This member closes the rear of a washing robot's chassis and carries a swinging brush head. We need 300 a year. Datum: its centre, x across the robot, z up.

- Tub wall, 370 wide, flat against the inner face. Cable glands in it at x 150, 105 and -150, z 0, each need a 30 mm opening for a spanner.
- Head arms at x ±338: M8 shoulder screws at z ±22, 10 mm out from the wall.
- Side decks on top at z 40: M5 at x ±220 and ±300.
- An M6 tension screw passes at x -231, z -22, its head on the outer face.
- A 4 mm track rail meets the inner face at x -239. Ledges for height screws (x ±326) and sensor tabs (x ±284) join the outer face, and lid blocks (x ±110) the top.

Carrying the robot by the head twists each end with 32 N m. It is always wet outdoors.

Every fixing lies along the length or at the ends, so a constant section suits it: an extrusion in 6063-T6, 20 by 80 mm, sawn to 676. Folded sheet would need nuts welded in at both ends.

Two round ports, 44 mm apart on 2 mm webs, run through the section and are tapped M8, 20 deep, at each end. A rib under the top makes 7 mm of metal for the deck's M5 threads, where the 2 mm wall alone would hold two and a half turns.

The ports leave 32 mm between them, so the 30 mm gland openings pass without cutting them. The tension screw's hole lies on the lower web, which keeps its head from crushing the 1.6 mm side walls.

As a closed box the section takes the twist easily: 32,000 / (2 x 18.4 x 78 x 1.6) = 7 MPa. Powder coat protects it after welding.

The part in CadQuery (millimetres):

```python
"""Cross member."""

import cadquery as cq

PROFILE_W, PROFILE_H, PROFILE_Z = 20, 80, 78  # one extrusion for cross members and beams
PROFILE_WALL, PROFILE_CAP, RIB_W, RIB_H = 1.6, 2, 9, 7  # the rib under its top takes M5 screws
PORT_PITCH, PORT_OD, PORT_DEPTH = 44, 12, 20  # two screw ports, tapped M8 at the ends
CROSS_X = 338
SENSOR_GLAND_X, MOTOR_GLAND_X, GLAND_ACCESS = 150, 105, 30  # glands in the tub's ends, whose nuts are reached through the cross member
DECK_SCREW_X = (220, 300)
TRACK_BACK = 2
TRACK_FACING = 4
PULLEY_D = 100
AXLE_Z = PULLEY_D / 2 + TRACK_BACK + TRACK_FACING
RAIL_X = 241
RAIL_T = 4
RAIL_IN = RAIL_X - RAIL_T
BAR_T = 12
INNER_SCREW_X = RAIL_IN - BAR_T / 2
CLEAR = {3: 3.4, 4: 4.5, 5: 5.5, 6: 6.6, 8: 9, 10: 10.5}

END_GLANDS = (SENSOR_GLAND_X, -SENSOR_GLAND_X, MOTOR_GLAND_X)


def profile(length):
    """The 20 x 80 extrusion: two screw ports on webs, and a rib under the top wall."""
    inner_w, inner_h = PROFILE_W - 2 * PROFILE_WALL, PROFILE_H - 2 * PROFILE_CAP
    ports = [(0, PORT_PITCH / 2), (0, -PORT_PITCH / 2)]
    rooms = (
        cq.Sketch()
        .rect(inner_w, inner_h)
        .push([(0, (PROFILE_H - RIB_H) / 2)])
        .rect(RIB_W, RIB_H, mode="s")
        .reset()
        .push(ports)
        .circle(PORT_OD / 2, mode="s")
        .rect(PROFILE_W, PROFILE_CAP, mode="s")
        .reset()
        .vertices()
        .fillet(0.6)
        .reset()
    )
    end = cq.Workplane("YZ", origin=(-length / 2, 0, 0))
    return (
        end.rect(PROFILE_W, PROFILE_H)
        .extrude(length)
        .edges("|X")
        .fillet(1)
        .cut(cq.Workplane("YZ", origin=(-length / 2, 0, 0)).placeSketch(rooms).extrude(length))
        .cut(cq.Workplane("YZ", origin=(-length / 2, 0, 0)).pushPoints(ports).circle(6.8 / 2).extrude(length))
    )


port_ends = (
    cq.Workplane("YZ", origin=(CROSS_X - PORT_DEPTH, 0, 0))
    .pushPoints([(0, PORT_PITCH / 2), (0, -PORT_PITCH / 2)])
    .circle(8 / 2)
    .extrude(PORT_DEPTH)
)
deck_screws = (
    cq.Workplane("XY", origin=(0, 0, PROFILE_H / 2 - RIB_H))
    .pushPoints([(side * x, 0) for side in (-1, 1) for x in DECK_SCREW_X])
    .circle(5 / 2)
    .extrude(RIB_H)
)
gland_access = (
    cq.Workplane("XZ", origin=(0, PROFILE_W / 2, 0))
    .pushPoints([(x, 0) for x in END_GLANDS])
    .circle(GLAND_ACCESS / 2)
    .extrude(PROFILE_W)
)
# the inner tension screw's head bears on the lower web
tension_screw = (
    cq.Workplane("XZ", origin=(0, PROFILE_W / 2, 0))
    .center(-INNER_SCREW_X, AXLE_Z - PROFILE_Z)
    .circle(CLEAR[6] / 2)
    .extrude(PROFILE_W)
)

result = (
    profile(2 * CROSS_X)
    .cut(port_ends)
    .cut(port_ends.mirror("YZ"))
    .cut(deck_screws)
    .cut(gland_access)
    .cut(tension_screw)
)
```
